- Carries a roughness tester's plug-in pickup; 1,500 a year.
- Datum (mm): pickup axis; x rearward from the mouth.
- Pickup: steel sleeve 5.97 diameter, 9.8 long, plugged in by hand. Its skid is 65.5 ahead.
- Contact socket: 5.7 diameter, x 10 to 14, with a 4.85 nose forward to x 5, inside the sleeve. A 1 mm pin from above at x 6.5 keys the nose, and the sleeve by its slot. Four wires leave behind it in a soft bush, 2.2 x 4.
- Leaf spring, 7.6 wide: lies under the tail at z -1.185, with M1.6 screws at x 25.5 and 30. It hinges at x 36.5.
- Parking: the holder travels 21 rearward. A fixed steel plate, top z -3.7, front edge x 34, must then lift the skid over 2, but not touch before 17.5.
- Parked, 5 N may push the pickup's tip down, 80 ahead of the plate. A stop at z 1.0, from x 33, is there to take it.
- Room: 10.2 wide, z -4.65 to 6.8.

Bore, ramp, wire clip and spring seat in one small body suit moulding at 1,500 a year. Acetal slides well on the steel plate. The clip's seat is 2 mm wide under a 1.6 mm mouth, and its walls, 1.8 mm high and about 2.7 mm thick or more, are too stout to spring. The soft bush gives way as it snaps in. The mould needs a slide from the rear to form the seat, as a core drawn upward would tear the lips.

A moulded bore has draft, so it is reamed to 6 mm, 0.03 mm over the sleeve. A 7.4 mm funnel finds the sleeve.

The underside lies at z -4.3, so the plate lifts it 0.6 mm. That is 23 mm from the hinge and raises the skid by 0.6 × 102/23 = 2.7 mm. The 15° ramp, from x 13.5 to 17.5, first touches at 18.3 mm of travel with the holder level, after the trace.

A push on the parked tip levers the tail up. A toe 2.5 mm long and 1.6 mm thick meets the stop 0.2 mm above it and spares the spring. It takes up to 5 × 80/21.5 = 19 N, about 11 MPa at its root.

Lips 7.64 mm apart keep the spring in line. The tail's two holes take brass inserts, as M1.6 threads in acetal would strip early.

The model, in CadQuery:

```python
"""Holder. Its origin lies in its mouth, on the pickup's axis."""

import math
import cadquery as cq

RIB_DRAFT = 0.5
INSERT_OVER = 1
SHAFT_D = 3
SHAFT_PLAY = 0.03
LEAF_T = 0.3
LEAF_W = 7.6
ARM_Z = (LEAF_T - (SHAFT_D - SHAFT_PLAY) / 2, SHAFT_D / 2 + 1)
BUSH_L = 4
BUSH_SEAT = 2
HOLDER_L, HOLDER_H, HOLDER_CORNER, HOLDER_BORE_L = 32.5, 8.6, 0.3, 14  # holder of the pickup
HOLDER_W = 9.8  # in its room it rolls 3.5 degrees at most, which the leaf spring bears
FUNNEL_D, FUNNEL_L, FENCE_DROP, FENCE_PLAY = 7.4, 1.2, 0.5, 0.04  # its mouth, and the lips that keep the leaf spring in line
HOLDER_TAIL, TAIL_TOP, SOCKET_SEAT, LEAD_BORE, LEAD_WINDOW_X, LEAD_WINDOW_W = 22, 2.5, 5.6, 4.2, (15.5, 21.5), 5.2  # its tail and lead way
CLIP_L, CLIP_Y, CLIP_Z, CLIP_MOUTH = 2.5, 1.2, TAIL_TOP + BUSH_SEAT / 2, 1.6  # the wall behind the window is a clip for the wires' bush
TOE_L = 2.5
TOE_Z = (-0.8, 0.8)
HOLDER_SCREWS = (25.5, 30)
RAMP_X, RAMP_L, RAMP_ANGLE = 13.5, 4, 15  # lifts the pickup as it parks
SLEEVE_D = 6
SLEEVE_L = 10
GUIDE_PIN_X = 6.5
GUIDE_PIN_D = 1
CHAMFER = 0.2
BOND = 0.05  # a drilled hole is so much larger than what is bonded in it
FINE = 1.6


def tan(degrees):
    return math.tan(math.radians(degrees))


def both(half):
    return -half, half


def block(x, y, z):
    """A box between two limits on each axis."""
    return (cq.Workplane("XY")
            .box(abs(x[1] - x[0]), abs(y[1] - y[0]), abs(z[1] - z[0]))
            .translate((sum(x) / 2, sum(y) / 2, sum(z) / 2)))


def post(d, x, y, z, taper=-RIB_DRAFT):
    """A drafted round boss or cored hole that has its diameter at z[0]."""
    high = abs(z[1] - z[0])
    cone = cq.Solid.makeCone(d / 2, d / 2 - high * tan(taper), high,
                             cq.Vector(x, y, z[0]), cq.Vector(0, 0, z[1] - z[0]))
    return cq.Workplane(obj=cone)


def around(middle, size):
    return middle - size / 2, middle + size / 2


def holder_core():
    """The room that the mould's side core leaves in the holder."""
    seat, leads = SOCKET_SEAT / 2, LEAD_BORE / 2
    return (cq.Workplane("XZ")
            .polyline([(0, 0), (0, FUNNEL_D / 2), (FUNNEL_L, seat + 0.1), (SLEEVE_L, seat), (HOLDER_BORE_L, seat),
                       (HOLDER_BORE_L, leads), (LEAD_WINDOW_X[0], leads), (LEAD_WINDOW_X[0], 0)])
            .close()
            .revolve(360, (0, 0, 0), (1, 0, 0)))


def moulded_holder():
    r, w, tail, toe, lips = HOLDER_H / 2, HOLDER_W / 2, HOLDER_TAIL, HOLDER_L + TOE_L, ARM_Z[0] - FENCE_DROP
    clip = LEAD_WINDOW_X[1] + CLIP_L
    side = [(0, r), (0, -r), (RAMP_X, -r), (RAMP_X + RAMP_L, RAMP_L * tan(RAMP_ANGLE) - r), (tail, lips), (HOLDER_L, lips),
            (HOLDER_L, TOE_Z[0]), (toe, TOE_Z[0]), (toe, TOE_Z[1]), (HOLDER_L, TOE_Z[1]), (HOLDER_L, TAIL_TOP), (clip, TAIL_TOP), (clip - CHAMFER, r)]
    flank = w - (r - HOLDER_CORNER) * tan(RIB_DRAFT)
    half = [(w - HOLDER_CORNER, -r), (flank, HOLDER_CORNER - r), (w, 0), (flank, r - HOLDER_CORNER), (w - HOLDER_CORNER, r)]
    section = cq.Workplane("YZ").polyline(half + [(-y, -z) for y, z in half]).close().extrude(toe)
    holder = cq.Workplane("XZ").polyline(side).close().extrude(HOLDER_W, both=True).intersect(section)

    holder = holder.cut(block((LEAD_WINDOW_X[1], HOLDER_L), both((LEAF_W + FENCE_PLAY) / 2), (ARM_Z[0], -r)))  # seat of the leaf spring

    # way out for the leads
    opening = cq.Sketch().rect(LEAD_WINDOW_X[1] - LEAD_WINDOW_X[0], LEAD_WINDOW_W).vertices().fillet(0.4)
    window = (cq.Workplane("XY", origin=(sum(LEAD_WINDOW_X) / 2, 0, 0))
              .placeSketch(opening)
              .extrude(r, taper=-RIB_DRAFT))
    holder = holder.cut(window).cut(window.mirror("XY"))

    # the clip's seat, which a slide of the mould forms from the rear
    bush = cq.Workplane("YZ", origin=(clip - BUSH_L, CLIP_Y, CLIP_Z)).circle(BUSH_SEAT / 2).extrude(BUSH_L)
    holder = holder.cut(bush).cut(block((clip - BUSH_L, clip), around(CLIP_Y, CLIP_MOUTH), (TAIL_TOP, r)))

    for x in HOLDER_SCREWS:
        holder = holder.cut(post(FINE + INSERT_OVER, x, 0, (ARM_Z[0], TAIL_TOP), RIB_DRAFT))
    return holder.cut(holder_core())


sleeve = cq.Workplane("YZ").circle(SLEEVE_D / 2).extrude(SLEEVE_L)
guide_pin = cq.Workplane("XY", origin=(GUIDE_PIN_X, 0, 0)).circle((GUIDE_PIN_D + BOND) / 2).extrude(HOLDER_H)

result = moulded_holder().cut(sleeve).cut(guide_pin)
```
